A spur gear pair drives the track shaft of a stair climber. It needs a grease-tight case that also carries the worm reducer. The datum is the shaft axis and the inner face of the frame plate, which closes the case.

- Gear: 114 mm over the tips, 18 to 38 mm from the plate. Its 40 mm hub leaves the case on the reducer's side through a 40 x 52 x 7 lip seal.
- Pinion axis: 71.6 mm behind the shaft, 8 mm below it.
- Reducer: face 53.5 mm from the plate, spigot 70 mm, four M8 on an 85 mm circle at 45 degrees. The screws go in from the gear side, with heads 14 mm across and 4.4 high.
- On the plate, a round rim of 116.92 mm, 4 mm high, stands concentric with the shaft. A nut 11 mm across, with its stud end 6 mm proud, stands 118 mm behind and 38 below.
- Stay within 66 mm below the shaft and 131 mm behind it.

The case must pass 200 N·m about the shaft into the plate. Yearly need: 150.

The case holds the gear centres, the seal and the reducer in line, so I mill it from one block of 6061-T6. At 150 a year a casting would still need all these faces machined.

The gear pocket is 117 mm across. It centres on the plate's rim and clears the tips by 1.5 mm, inside a 3.5 mm wall. Round the pinion the pocket opens into a 77 mm square with 10 mm corners, because the four screw heads stand at its corners.

The floor is 8 mm thick, which holds the 7 mm seal and puts the screw heads 3 mm clear of the gear.

Four M5 threads in the rim pull the case to the plate. They shouldn't carry the torque, so a 5 mm pin sits 122.5 mm from the shaft and takes 200 / 0.1225 = 1.6 kN. A blind pocket, 12 mm across and 7 deep, clears the nut on the plate.

The part in OpenSCAD (millimetres):

```openscad
/*
Gear case.

The origin lies on the shaft's axis, in the face that the reducer sits on; the plate's inner face is at z = 53.5.
X points behind the shaft and Y down. Places given as (x, z) are on the stair climber's base, with z up, until on_case turns them.
*/

$fn = 180;
eps = 0.01;

SHEET = 3.04;
CLEAR = 8.5;  // holes for M8 screws
PITCH = 0.8;  // of an M5 thread

DRIVE = [90, 79];
INNER_Y = 90;
CARCASS = 7;
LUG_H = 12;
LAND_Z = LUG_H + CARCASS;
POST_RISE = 20;
POST_Z = LAND_Z + POST_RISE;
PLATE_POST = [208, POST_Z + 2];
MODULE = 2;
PINION_TEETH = 17;
GEAR_TEETH = 55;
WORM_AXIS = 50;
WORM_SPIGOT = 70;
WORM_PCD = 85;
WORM_Z = 121;  // height of the worm's axis
CASE_Y = 36.5;  // the reducer's face on the case, from the machine's middle
CENTRES = MODULE * (PINION_TEETH + GEAR_TEETH) / 2;
PINION_DIP = asin((DRIVE[1] - WORM_Z + WORM_AXIS) / CENTRES);
PINION = polar(DRIVE, CENTRES, -PINION_DIP);
CASE_R = [62, 50];
CASE_POCKET = 58.5;
CASE_FLOOR = 8;
CASE_EAR = 9;
CASE_TAP = 10;
CASE_BAY = [77, 10];  // a square room round the pinion, for the reducer's screws: side, corner radius
NUT_POCKET = [12, 7];  // in the case's rim, for the first post's nut: diameter, depth
CASE_PIN = [DRIVE[0] + 122.5, DRIVE[1]];
CASE_PIN_D = 5;
CASE_PIN_L = 12;
CASE_SCREWS = [for (p = [[38, -51.5], [47, 46], [119, -20], [119, 20]]) DRIVE + p];  // their heads lie beyond the plate, clear of the plastic guide that the track slides on
SEAL_D = 52;  // the seal runs on the gear's hub

CASE_H = INNER_Y - CASE_Y;
CASE_PIN_DEPTH = CASE_PIN_L - SHEET + 1;
CASE_HOLES = [for (at = CASE_SCREWS) on_case(at)];
WORM_SEAT = on_case(PINION);
CASE_PIN_HOLE = on_case(CASE_PIN);
NUT_HOLE = on_case(PLATE_POST);
SEAT_HOLES = [for (a = [45, 135, 225, 315]) polar(WORM_SEAT, WORM_PCD / 2, a)];

function polar(centre, radius, angle) = centre + radius * [cos(angle), sin(angle)];

// A point (x, z) of the base on the gear case, whose Y points down from the drive shaft.
function on_case(point) = [point[0] - DRIVE[0], DRIVE[1] - point[1]];

function drill_point(d) = d / 2 / tan(59);

// A blind tapped hole, down from the origin, for a thread of that depth.
module tapped(m, depth) {
    core = m - PITCH;
    thread = depth + PITCH;  // how far the tap goes
    deep = depth + 3 * PITCH;  // how far the drill goes
    rotate_extrude()
        polygon([
            [0, 1], [0, -deep - drill_point(core)], [core / 2, -deep],
            [core / 2, -thread], [m / 2, -thread], [m / 2, 1]
        ]);
}

// A blind drilled hole, down from the origin.
module drilled(d, depth) {
    rotate_extrude()
        polygon([[0, eps], [0, -depth - drill_point(d)], [d / 2, -depth], [d / 2, eps]]);
}

module holes(d, points) {
    for (p = points)
        translate(p) circle(d = d);
}

module case_outline() {
    hull() {
        circle(CASE_R[0]);
        translate(WORM_SEAT) circle(CASE_R[1]);
        translate(NUT_HOLE) circle(CASE_EAR + 1);
        translate(CASE_HOLES[3]) circle(CASE_EAR);
        translate(CASE_HOLES[1]) circle(CASE_EAR);
    }
}

module case_pocket() {
    // rounds the inner corners where the bay meets the round pocket
    offset(r = -4) offset(delta = 4) {
        circle(CASE_POCKET);
        translate(WORM_SEAT)
            offset(r = CASE_BAY[1])
                square(CASE_BAY[0] - 2 * CASE_BAY[1], center = true);
    }
}

difference() {
    linear_extrude(CASE_H)
        difference() {
            case_outline();
            holes(SEAL_D, [[0, 0]]);
            holes(WORM_SPIGOT, [WORM_SEAT]);
            holes(CLEAR, SEAT_HOLES);
        }
    translate([0, 0, CASE_FLOOR])
        linear_extrude(CASE_H) case_pocket();
    translate([0, 0, CASE_H]) {
        for (p = CASE_HOLES)
            translate(p) tapped(5, CASE_TAP);
        translate(CASE_PIN_HOLE) drilled(CASE_PIN_D, CASE_PIN_DEPTH);
        translate(NUT_HOLE) drilled(NUT_POCKET[0], NUT_POCKET[1]);
    }
}
```
